- Lid of a robot's battery box; a second box stands on it. 20 a year.
- Datum: box centre, underside of its tray. x to the rear, z up.
- Stands on a gasket at z 3.5, inside a tray rim 307 × 257 within, 14 high. Upper box's mounts rest at z 73: M5 studs at (±130, ±112).
- Pack, 240 × 180 × 61, on z 1.5, slides out at the rear with 1 mm of play. Its door takes M4 screws at y ±107, z 26 and 56.
- Guide rails under the roof: M3 at x −58 and 122, y ±60.
- Corner posts, 12 square, at (±144.5, ±119.5): M3 through the long sides at z 9, and at z 64 in front.
- Rim clasps: M3 at x ±7, z 9, both long sides.
- Junction block inside the −y wall: M3 at x −77 ±17, z 25 ±7.
- Lead up through the roof at (−130, −70), in a 20 mm seal.
- Load: about 15 kg above, with shocks; dripping water.

It has to keep drips off the pack and carry 15 kg. A folded lid of 1.5 mm 5052 does both at 20 a year without a tool, and this alloy bends to a 1.5 mm inside radius.

At 304 by 254 outside it leaves 1.5 mm to the tray's rim all round. The roof lies at z 73 and the walls end at z 3.5, on the gasket. The four corners are left open: the posts stand there, close them, and take the load from the mounts, which sit only 16 mm away.

The rear wall is cut out 183 wide and up to z 64, which gives the pack 1.5 mm each side. A strip 9 mm high remains above the opening.

Thin sheet holds no thread, so the holes for mounts, door and clasps are sized for press nuts: 6.4, 5.4 and 4.2 mm. Rails, posts and junction block have threads of their own and need only 3.4 mm clearance holes.

CAD program (build123d, mm):

```python
"""Battery cover."""

import math
from build123d import *

CLEAR = {3: 3.4, 4: 4.5, 5: 5.5, 6: 6.6, 8: 9}
CLINCH = {3: (4.2, 6.3, 1.5), 4: (5.4, 7.9, 2), 5: (6.4, 8.7, 2)}  # press nuts: hole, body, height


def grid(xs, ys):
    return [(x, y) for x in xs for y in ys]


def both(size, about=0):
    return (about - size, about + size)


BOX = (310, 260, 73)
BOX_T = 1.5
BOX_R = 1.5
FOAM_SET = 2
COVER = (BOX[0] - 2 * (BOX_T + BOX_R), BOX[1] - 2 * (BOX_T + BOX_R), BOX[2] - BOX_T - FOAM_SET)
MOUNTS = grid(both(130), both(112))
CORNER_POST = (12, 12, COVER[2] - BOX_T)
POST_X, POST_Y = (side / 2 - BOX_T - CORNER_POST[0] / 2 for side in COVER[:2])
CLASP_SCREWS = both(7)
CLASP_Z = 9
POST_SCREWS_Z = (CLASP_Z, BOX[2] - CLASP_Z)
BLOCK_X, BLOCK_Z, BLOCK_HOLES = -77, 25, grid(both(17), both(7))
RISER = (-130, -70)
RISER_D = 20
BATTERY = (240, 180, 61)
BATTERY_PLAY = 1
BATTERY_X = (COVER[0] - BATTERY[0]) / 2
DOOR_SCREWS = grid(both(107), (26, 56))
RAIL_HOLES = grid(both(90), [0])
ROOF_RAILS = grid([BATTERY_X], both(60))


def level(z, up=1):
    """The plane at z with the piece's own x and y; up=-1 looks at it from below, so that y changes sign."""
    return Plane((0, 0, z), (1, 0, 0), (0, 0, up))


def holes(face, points, d, depth):
    with Locations(face):
        with Locations(*points):
            Cylinder(d / 2, depth, align=(Align.CENTER, Align.CENTER, Align.MAX), mode=Mode.SUBTRACT)


def round_corners(sketch, radius, points):
    fillet([v for v in sketch.vertices() if any(math.dist((v.X, v.Y), p) < 0.01 for p in points)], radius)


def rounded_outline(corners):
    """A face through (x, y, radius) corners."""
    with BuildSketch() as s:
        Polygon(*[c[:2] for c in corners], align=None)
        for radius in {c[2] for c in corners} - {0}:
            round_corners(s, radius, [c[:2] for c in corners if c[2] == radius])
    return s.sketch


def bent_section(path, thickness, radius):
    """The section of a bent sheet. path: the corners of its outside, turning left."""
    points = [Vector(*p) for p in path]
    lefts = [(b - a).normalized().rotate(Axis.Z, 90) for a, b in zip(points, points[1:])]
    shifts = [lefts[0], *((a + b) / (1 + a.dot(b)) for a, b in zip(lefts, lefts[1:])), lefts[-1]]
    inside = [p + s * thickness for p, s in zip(points, shifts)]
    side = lambda line, r: [(p.X, p.Y, r if 0 < k < len(line) - 1 else 0) for k, p in enumerate(line)]
    return rounded_outline(side(points, radius + thickness) + side(inside, radius)[::-1])


def folded_pan(length, width, height):
    """A floor on z = 0 with four flanges, open at the corners."""
    bend = BOX_R + BOX_T
    with BuildPart() as p:
        for plane, across, along in ((Plane.XZ, length, width), (Plane.YZ, width, length)):
            path = [(-across / 2, height), (-across / 2, 0), (across / 2, 0), (across / 2, height)]
            extrude(plane * bent_section(path, BOX_T, BOX_R), amount=along / 2 - bend - 0.3, both=True)
    return p.part


def wall(side, size):
    """The outside of a long wall: x along the box, y up."""
    return Plane((0, side * size[1] / 2, 0), (-side, 0, 0), (0, side, 0))


DOOR_FACE = Plane.YZ.offset(COVER[0] / 2)
DOOR_HOLE = BATTERY[1] + 3 * BATTERY_PLAY


def rail_screws(rails):
    return [(x + dx, y + dy) for x, y in rails for dx, dy in RAIL_HOLES]


def cover(roof_holes):
    """Its walls stand on the gasket, inside the tray's rim."""
    with BuildPart() as p:
        add(folded_pan(*COVER).moved(Pos(0, 0, BOX[2]) * Rot(180, 0, 0)))
        for points, d in roof_holes:
            holes(level(BOX[2]), points, d, BOX_T)
        for side in (-1, 1):
            holes(wall(side, COVER), grid(CLASP_SCREWS, [CLASP_Z]), CLINCH[3][0], BOX_T)
            holes(wall(side, COVER), [*grid(both(POST_X), [CLASP_Z]), (side * POST_X, POST_SCREWS_Z[1])], CLEAR[3], BOX_T)
        holes(wall(-1, COVER), [(BLOCK_X + x, BLOCK_Z + z) for x, z in BLOCK_HOLES], CLEAR[3], BOX_T)
    return p.part


with BuildPart() as p:
    add(cover([(MOUNTS, CLINCH[5][0]), ([RISER], RISER_D), (rail_screws(ROOF_RAILS), CLEAR[3])]))
    with BuildSketch(DOOR_FACE):
        RectangleRounded(DOOR_HOLE, 2 * (BOX_T + BATTERY[2] + 1.5 * BATTERY_PLAY), 1)
    extrude(amount=-BOX_T, mode=Mode.SUBTRACT)
    holes(DOOR_FACE, DOOR_SCREWS, CLINCH[4][0], BOX_T)

result = p.part
```
